Customers put meals and parcels into this: a removable container of at least 45 litres for a delivery robot, 50 a year. It sits in an opening of the top deck, 430 mm wide and 457 long, with 45 mm corners. The deck's upper face is the datum. A hollow seal, 9.5 mm wide, runs round the opening on the deck and should be squeezed to 6 mm. The closed lid lies 12 mm above the datum. In front, a slot for the latch begins 21 mm from the opening. Two supports stand 329 mm below the datum, each with an M5 thread on the centre line, 108.5 mm ahead of the opening's middle and 76.5 mm behind it. Each screw has an M5 bonded seal under its head, a steel ring 10 mm across with a rubber lip. The robot's electronics lie below. Cargo is 15 kg. Spilt drinks and wet bags are normal, and it gets washed out.

Spills and washing call for one seamless skin. HDPE is tough, wipes clean and can be vacuum-formed over a simple tool. The wall is 2.5 mm.

A 12 mm flange covers the 9.5 mm seal and stays 9 mm short of the latch's slot. Its underside lies 6 mm above the deck and its top at 8.5 mm, so the lid clears it by 3.5 mm.

The walls start 3 mm inside the opening and lean inward by 3°, which frees the part from its tool and lets it drop in easily. About 55 litres remain. Large flat walls of HDPE are floppy, so a 3 mm step runs all round just below the mouth and stiffens it.

The floor rests on both supports, which carry the 15 kg, so the flange needn't. Two 6.5 mm holes for the M5 screws leave room for the scatter of a formed part. A bonded seal alone would let spills through them to the electronics: its lip lies round its bore, over the 6.5 mm hole, and doesn't press on the floor all round. A hole that sits 0.75 mm off its screw reaches 4 mm from the screw's axis. So a stainless steel washer, 15 mm across and faced with rubber underneath, goes between each bonded seal and the floor. Even then it overlaps the floor by over 3 mm. Its 5.3 mm bore gives the seal's lip a full seat, so that nothing runs in under the screw's head. Seal (1 mm), washer (2 mm) and floor (2.5 mm) leave 4.5 mm of a 10 mm screw for the support's thread.

The model, in build123d:

```python
"""Cargo liner.

The origin is in the middle of the deck's opening, at the flange's underside: 6 mm above the deck's upper face. The front looks toward -y.
The heights named below count from the ground, with the deck's upper face at RIM_TOP.
The places along y named below count from midway between the robot's axles, with the opening's middle at CARGO_Y."""

import math
from build123d import *

BEARER_YS = (-185, 0)
RIM_TOP = 714
CARGO_W, CARGO_FRONT, CARGO_REAR, CARGO_R = 430, -305, 152, 45
CARGO_STEP, CARGO_STEP_Z = 3, 697  # a step round the liner's wall stiffens its mouth
CARGO_Z, CARGO_T, CARGO_FLANGE, CARGO_DRAFT = 385, 2.5, 12, 3
CARGO_Y = (CARGO_FRONT + CARGO_REAR) / 2
CARGO_LIFT = 6
CARGO_TOP = RIM_TOP + CARGO_LIFT
CLEAR = {2.5: 2.7, 3: 3.4, 4: 4.5, 5: 5.5, 6: 6.6, 8: 9}


def sin(degrees):
    return math.sin(math.radians(degrees))


def tan(degrees):
    return math.tan(math.radians(degrees))


def outline(points, chamfered=False):
    """A face through corners (u, v) or (u, v, size): the size rounds the corner, or chamfers it."""
    corners, runs = [Vector(*p[:2]) for p in points], []
    for k, corner in enumerate(corners):
        size = points[k][2] if len(points[k]) > 2 else 0
        back, on = (corners[k - 1] - corner).normalized(), (corners[(k + 1) % len(corners)] - corner).normalized()
        half = back.get_angle(on) / 2
        leg = size if chamfered or not size else size / tan(half)
        middle = corner + (back + on).normalized() * (size / sin(half) - size) if size and not chamfered else None
        runs.append((corner + back * leg, middle, corner + on * leg))
    edges = []
    for (start, middle, end), following in zip(runs, runs[1:] + runs[:1]):
        if middle is not None:
            edges.append(Edge.make_three_point_arc(start, middle, end))
        edges += [Edge.make_line(a, b) for a, b in [(start, end)] * (middle is None) + [(end, following[0])] if (b - a).length > 1e-6]
    face = Face(Wire(edges))
    return face if face.normal_at().Z > 0 else -face


def beside(points, distance):
    """The line that runs at a distance to the left of a line with rounded corners."""
    corners, shifted = [Vector(*p[:2]) for p in points], []
    ways = [(b - a).normalized() for a, b in zip(corners, corners[1:])]
    for point, corner, before, after in zip(points, corners, ways[:1] + ways, ways + ways[-1:]):
        mitre = (before + after) / (1 + before.dot(after))
        place = (corner.X - mitre.Y * distance, corner.Y + mitre.X * distance)
        shifted.append((*place, point[2] - distance * math.copysign(1, before.cross(after).Z)) if len(point) > 2 else place)
    return shifted


def sheet_section(points, thickness):
    """The section of a sheet that lies to the left of a line."""
    return outline([*points, *beside(points, thickness)[::-1]])


def cargo_plan(out=0):
    x, y = CARGO_W / 2 + out, (CARGO_REAR - CARGO_FRONT) / 2 + out
    return outline([(u, v, CARGO_R + out) for u, v in ((x, -y), (x, y), (-x, y), (-x, -y))])


def round_about(section, face):
    """Sweeps a section, drawn as (offset outward, z), round the edge of a plan."""
    path = face.outer_wire()
    start = path @ 0
    across = (path % 0).cross(Vector(0, 0, 1))
    across *= math.copysign(1, across.dot(start))
    return Solid.sweep(Plane(start, x_dir=across, z_dir=across.cross(Vector(0, 0, 1))) * section, path)


def liner_at(z):
    """How far the cargo liner's outside lies out from the deck's opening at a height."""
    return -3 - (CARGO_TOP - z) * tan(CARGO_DRAFT) - CARGO_STEP * (z < CARGO_STEP_Z)


CARGO_WALL = [(CARGO_Z, 20), (CARGO_STEP_Z - CARGO_STEP, 3), (CARGO_STEP_Z, 3 + CARGO_T), (CARGO_TOP, 3)]
CARGO_LINE = [(-45, CARGO_Z - CARGO_TOP), *[(liner_at(z), z - CARGO_TOP, radius) for z, radius in CARGO_WALL], (CARGO_FLANGE, 0)]
LINER_SCREWS = [(0, y - CARGO_Y) for y in BEARER_YS]

with BuildPart() as liner:
    add(round_about(sheet_section(CARGO_LINE, CARGO_T), cargo_plan()))
    extrude(Pos(0, 0, CARGO_LINE[0][1]) * cargo_plan(CARGO_LINE[0][0]), CARGO_T)
    with Locations(LINER_SCREWS):
        Hole(CLEAR[5] / 2 + 0.5)  # wider than a bonded seal's lip can close: a rubber-faced washer 15 across lies under each seal

result = liner.part
```
